- Covers the moving fork of a humanoid's left shoulder and rides with the arm as it lifts from 0 to 100 degrees.
- Datum: the lift axis, which runs fore and aft; x outboard, y to the rear, z up.
- Fork, moving with the cap: x −23 to 61, z −57 to 23, and y ±35 over its screw heads. Its outer end face, at x 61, has two M4 threads at y ±8, z −52.
- Servo box, standing still inside the fork: x −100 to 32, z −40 to 34, y ±23 over its screws.
- The upper arm's shells turn below z −74 about an upright axis at x 33. Down to z −80 they stay within 52 mm of it; further down they are wider, over 60 mm.
- Only knocks load it. It is a visible piece in the main colour.
- Volume: 20 a year.

The box stands still while the cap turns round it, so the cap can't be closed. I leave its inboard side open and cut a slot 50 mm wide through everything above z 20. The box passes with 2 mm to spare on each side. What remains in front and behind are two round lobes of 37 mm radius, which hide the fork's joints in every position.

Below, the shell widens to about y −57 and 60 and ends between z −68 and −80. It overhangs the top of the upper arm without touching the 52 mm that this sweeps.

The cap is held only at the fork's outer end. Two 13 mm bosses reach in from the outer wall, with 4 mm under each screw head and a deep well for the key.

Walls are 2.5 mm, on top too, where I end the cavity at z 35.5. A plain offset of the outside would end only 1 mm below the surface in two flat patches beside the slot, about 11 by 10 mm. With two free edges each, they would be too thin for knocks. The double curves and inward bosses suit resin printing; it is then sanded and painted blue.

The model, in build123d:

```python
"""Left shoulder cap."""

import math
from functools import cache
from build123d import *

LIFT_X = 185
ARM_X = 218  # axis of twist and wrist
CLEAR = {3: 3.4, 4: 4.5, 5: 5.5, 6: 6.6, 8: 9}
HEAD_ROOM = {3: 6.5, 4: 8.5, 5: 10.5, 6: 11}
WALL = 2.5
DOT_D = 4
BOSS_D = 13
BOSS_FLOOR = {3: 5, 4: 4, 5: 5}  # under a screw's head, by its size
FAR = 400
CAP = [(-86, -30, 94, -57, 60, 3.6, 3.6), (-68, -40, 93, -57, 60, 3.6, 3.6), (-36, -60, 84, -53, 54, 3.6, 3.6), (0, -75, 63, -45, 45, 3.8, 3.8),
       (22, -78, 44, -41, 41, 4.4, 4.4), (38, -78, 22, -39, 39, 5, 5)]
CAP_EDGE = [(-14, -68), (10, -74), (34, -80), (110, -80), (110, 45), (12, 45), (4, 33)]  # closed by the round lobe
CAP_LOBE = (-4, -3, 37)  # centre x, z and radius
CAP_DOT = (-14, -35)
CAP_SLOT = (25, 20)  # half width and lowest z of the slot that lets the shoulder box pass
YOKE_TOP = -47
YOKE_T = 10
YOKE_L = 56
CAP_SCREW_Y = 8


def stations(rows, offset, count):
    """Rows at even steps on curves that never overshoot the given ones, moved outward by offset."""
    steps = [math.hypot(b[0] - a[0], max(abs(v - u) for u, v in zip(a[1:5], b[1:5]))) for a, b in zip(rows, rows[1:])]
    rates = [[(v - u) / h for u, v in zip(a, b)] for a, b, h in zip(rows, rows[1:], steps)]
    slopes = [rates[0], *([2 * p * q / (p + q) if p * q > 0 else 0 for p, q in zip(a, b)] for a, b in zip(rates, rates[1:])), rates[-1]]
    even = []
    for i in range(count):
        s, k = i * sum(steps) / (count - 1), 0
        while k < len(steps) - 1 and s > steps[k]:
            s, k = s - steps[k], k + 1
        t, h = s / steps[k], steps[k]
        even.append([(1 + 2 * t) * (1 - t) ** 2 * a + t * (1 - t) ** 2 * h * p + t * t * (3 - 2 * t) * b + t * t * (t - 1) * h * q
                     for a, b, p, q in zip(rows[k], rows[k + 1], slopes[k], slopes[k + 1])])
    moved, ways = [], (-1, 1, -1, 1)
    for k, row in enumerate(even):
        a, b = even[max(k - 1, 0)], even[min(k + 1, count - 1)]
        flare = [way * (b[i] - a[i]) / (b[0] - a[0]) for i, way in enumerate(ways, 1)]
        mean = sum(flare) / 4
        rise = -offset * mean / math.hypot(1, mean)
        moved.append([row[0] + rise, *(v + way * (offset * math.hypot(1, f) + f * rise) for v, way, f in zip(row[1:5], ways, flare)), *row[5:]])
    return moved


def oval(z, x0, x1, y0, y1, front, back, keel=None):
    """A full oval at height z; with keel it has a ridge in front."""
    points, count = [], 24
    for k in range(count + 1):
        turn = 2 * math.pi * k / count + (math.pi / 2 if keel is None else -math.pi / 2)
        c, s = math.cos(turn), math.sin(turn)
        full = front if s < 0 else back
        r = (abs(c) ** full + abs(s) ** full) ** (-1 / full)
        x = (x1 - x0) / 2 * r * c
        lean = keel * abs(x) * (1 - abs(r * c)) ** 2 if keel and s < 0 else 0
        points.append(Vector((x0 + x1) / 2 + x, (y0 + y1) / 2 + (y1 - y0) / 2 * r * s + lean, z))
    pace = (points[1] - points[0]).X
    ends = [Vector(pace, way * abs(pace) * (keel or 0), 0) for way in (1, -1)]
    return Wire([Edge.make_spline(points, ends, parameters=list(range(count + 1)), scale=False)])


def rounded_body(rows, offset=0, count=20, keel=None, at=Plane.XY):
    ridge = lambda z: None if keel is None else keel * min(max((75 - z) / 45, 0), 1)
    return Solid.make_loft([at * oval(*row, ridge(row[0])) for row in stations(rows, offset, count)])


def rounded_outline(corners, radius, z=0):
    """A closed outline with a radius, or one of a list, at every corner."""
    points, arcs = [Vector(x, y, z) for x, y in corners], []
    radii = radius if isinstance(radius, list) else [radius] * len(points)
    for a, b, c, r in zip(points[-1:] + points[:-1], points, points[1:] + points[:1], radii):
        u, v = (a - b).normalized(), (c - b).normalized()
        half = math.radians(u.get_angle(v)) / 2
        arcs.append((b + u * (r / math.tan(half)), b + (u + v).normalized() * (r / math.sin(half) - r), b + v * (r / math.tan(half))) if r else (b, b, b))
    edges = []
    for arc, following, r in zip(arcs, arcs[1:] + arcs[:1], radii):
        if r:
            edges.append(Edge.make_three_point_arc(*arc))
        edges.append(Edge.make_line(arc[2], following[0]))
    return Wire(edges)


def outline(corners, radius=0):
    face = Face(rounded_outline(corners, radius))
    return face if face.normal_at().Z > 0 else -face


def along_y(face, y0=-FAR, y1=FAR):
    """A prism whose outline is given as x, z."""
    return Solid.extrude(Plane.XZ.offset(-y0) * face, (0, y1 - y0, 0))


def along_x(face, x0=-FAR, x1=FAR):
    """A prism whose outline is given as y, z."""
    return Solid.extrude(Plane.YZ.offset(x0) * face, (x1 - x0, 0, 0))


def slab(x0=-FAR, x1=FAR, y0=-FAR, y1=FAR, z0=-FAR, z1=3 * FAR):
    return Solid.make_box(x1 - x0, y1 - y0, z1 - z0, Plane((x0, y0, z0)))


def peg(at, way, d, length):
    return Solid.make_cylinder(d / 2, length, Plane(at, z_dir=way))


def front_dots(points):
    holes(face_y(-FAR / 4, -1), points, DOT_D, FAR / 4 - 15)


def holes(plane, points, d, depth=FAR):
    """Plain holes into the part being built, from the plane against its normal."""
    add([peg(plane.from_local_coords(p), -plane.z_dir, d, depth) for p in points], mode=Mode.SUBTRACT)


def screw_bosses(seats, way, within, size):
    """Bosses from their seats along way to the shell, each with a well for its screw."""
    add([peg(seat, way, BOSS_D, 200) & within for seat in seats])
    add([peg(seat, way, CLEAR[size], 200) for seat in seats], mode=Mode.SUBTRACT)
    add([peg(Vector(seat) + Vector(way) * BOSS_FLOOR[size], way, HEAD_ROOM[size], 200) for seat in seats], mode=Mode.SUBTRACT)


def face_y(y, way):
    """A face across y that looks along way; its coordinates are x, z when way is -1."""
    return Plane((0, y, 0), x_dir=(-way, 0, 0), z_dir=(0, way, 0))


@cache
def make_left_shoulder_cap():
    """From the lift axis."""
    x, z, r = CAP_LOBE
    with BuildSketch() as edge:
        add(outline(CAP_EDGE + [(x - r * 0.92, z - r * 0.38)]))
        with Locations((x, z)):
            Circle(r)
    with BuildPart() as cap:
        add(rounded_body(CAP, 0, 12) & along_y(edge.face()))
        add(rounded_body(CAP, -WALL, 12) & slab(z1=CAP[-1][0] - WALL), mode=Mode.SUBTRACT)  # leaves a full wall on top, beside the slot
        front_dots([CAP_DOT])
        half, low = CAP_SLOT
        add(along_x(outline([(-half, low), (half, low), (half, 60), (-half, 60)], 6)), mode=Mode.SUBTRACT)
        screw_bosses([(ARM_X - LIFT_X + YOKE_L / 2, y, YOKE_TOP - YOKE_T / 2) for y in (CAP_SCREW_Y, -CAP_SCREW_Y)], (1, 0, 0), rounded_body(CAP, -WALL / 2, 12), 4)
    return cap.part


result = make_left_shoulder_cap()
```
